- Covers the open outer side of a robot's cast aluminium upper arm, and the wiring in it.
- Datum: shoulder axis at (0, 0), elbow axis at (0, 250), on the casting's flat face.
- The face is round at both ends, with radii of 87 mm at the shoulder and 73 mm at the elbow. Between them it narrows to about 94 mm.
- M3 threads: on a 78 mm radius about the shoulder axis at 35, 145, 210, 270 and 330°; on a 64 mm radius about the elbow axis at −30, 50, 130 and 210°.
- A loose 15 mm harness runs from axis to axis. It stands up to 18 mm above the face and lifts as the joints turn.
- 5 to 40 °C, indoors.
- 400 a year; any cover must fit any arm.

Any cover has to fit any arm, and that is hard over 377 mm between the end screws. ABS moulding shrinkage may scatter by 0.2%, or 0.75 mm. Twenty degrees of warmth adds 377 × 67 × 10⁻⁶ × 20 = 0.5 mm against aluminium. Round 3.4 mm holes allow only 0.4 mm in all. I make them slots, 3.4 × 4.6 mm along the arm, which allow 1.6 mm. Washers under the heads bridge them.

The cover is a flat 3 mm flange that follows the casting, 0.5 mm inside its edge, with a raised blister over the wiring. The blister is 29 mm high and leaves 26.5 mm inside, so the harness can lift about 8 mm before it touches. Its sides slope by 20° and its top edge is rounded to 10 mm, so it leaves the mould easily and sheds knocks.

The model, in CadQuery:

```python
"""Upper arm cover, seen from outside: z = 0 is its seat on the casting and z points away from the arm. y is reversed from the brief, so the elbow axis is at (0, -250)."""

import math
import cadquery as cq

UPPER_ARM = 250
COVER_WALL = 2.5
COVER_SEAT = 3
CLEAR = {2.5: 2.9, 3: 3.4, 4: 4.5, 5: 5.5, 6: 6.6, 8: 9}


def polar(r, angle, about=(0, 0)):
    return (about[0] + r * math.cos(math.radians(angle)), about[1] + r * math.sin(math.radians(angle)))


def flipped(points):
    """The same points or circles, seen from the other side."""
    return [(p[0], -p[1], *p[2:]) for p in reversed(points)]


ARM_RIM = [(0, 0, 87), (71, 86, -20), (67, 181, -20), (0, UPPER_ARM, 73), (-67, 181, -20), (-71, 86, -20)]
ARM_SCREWS = [polar(78, a) for a in (35, 145, 210, 270, 330)] + [polar(64, a, (0, UPPER_ARM)) for a in (-30, 50, 130, 210)]
ARM_BULGE, ARM_COVER_HEIGHT = [(0, 0, 44), (0, UPPER_ARM, 39)], 29
ARM_COVER_SLOT = 1.2  # the cover's screw slots let the long moulding shrink and grow on the casting


def normals(circles):
    """The outward direction of each tangent of an outline, in radians."""
    return [math.atan2(b[1] - a[1], b[0] - a[0]) - math.acos((a[2] - b[2]) / math.dist(a[:2], b[:2])) for a, b in zip(circles, circles[1:] + circles[:1])]


def arcs(circles):
    """Start, middle and end of each arc of an outline."""
    out, found = normals(circles), []
    for k, (x, y, r) in enumerate(circles):
        sweep = (out[k] - out[k - 1]) % math.tau - (math.tau if r < 0 else 0)
        found.append([polar(r, math.degrees(out[k - 1] + part * sweep), (x, y)) for part in (0, 0.5, 1)])
    return found


def inset(circles, by):
    """The outline moved inward."""
    return [(x, y, r - by) for x, y, r in circles]


def outline(circles, z):
    bends = arcs(circles)
    sketch = cq.Workplane("XY", origin=(0, 0, z)).moveTo(*bends[-1][2])
    for start, middle, end in bends:
        sketch = sketch.lineTo(*start).threePointArc(middle, end)
    return sketch.close().val()


def drafted(circles, z0, z1, edge, draft):
    """A prism that is widest at its foot, with its upper edge rounded."""
    top = inset(circles, (z1 - z0) * math.tan(math.radians(draft)))
    body = cq.Solid.makeLoft([outline(circles, z0), outline(top, z1)], True)
    return cq.Workplane(obj=body).faces(">Z").edges().fillet(edge)


rim = flipped(inset(ARM_RIM, 0.5))
bulge = flipped(ARM_BULGE)
height = ARM_COVER_HEIGHT
screws = flipped(ARM_SCREWS)
slope = 20
slot = ARM_COVER_SLOT

room = inset(bulge, COVER_WALL / math.cos(math.radians(slope)) - (COVER_SEAT - 0.5) * math.tan(math.radians(slope)))
slots = cq.Workplane("XY").pushPoints(screws).slot2D(CLEAR[3] + slot, CLEAR[3], 90).extrude(COVER_SEAT)

result = (
    drafted(rim, 0, COVER_SEAT, 1.2, 3)
    .union(drafted(bulge, COVER_SEAT - 0.5, height, 10, slope))
    .cut(drafted(room, 0, height - COVER_WALL, 10 - COVER_WALL, slope))
    .cut(slots)
)
```
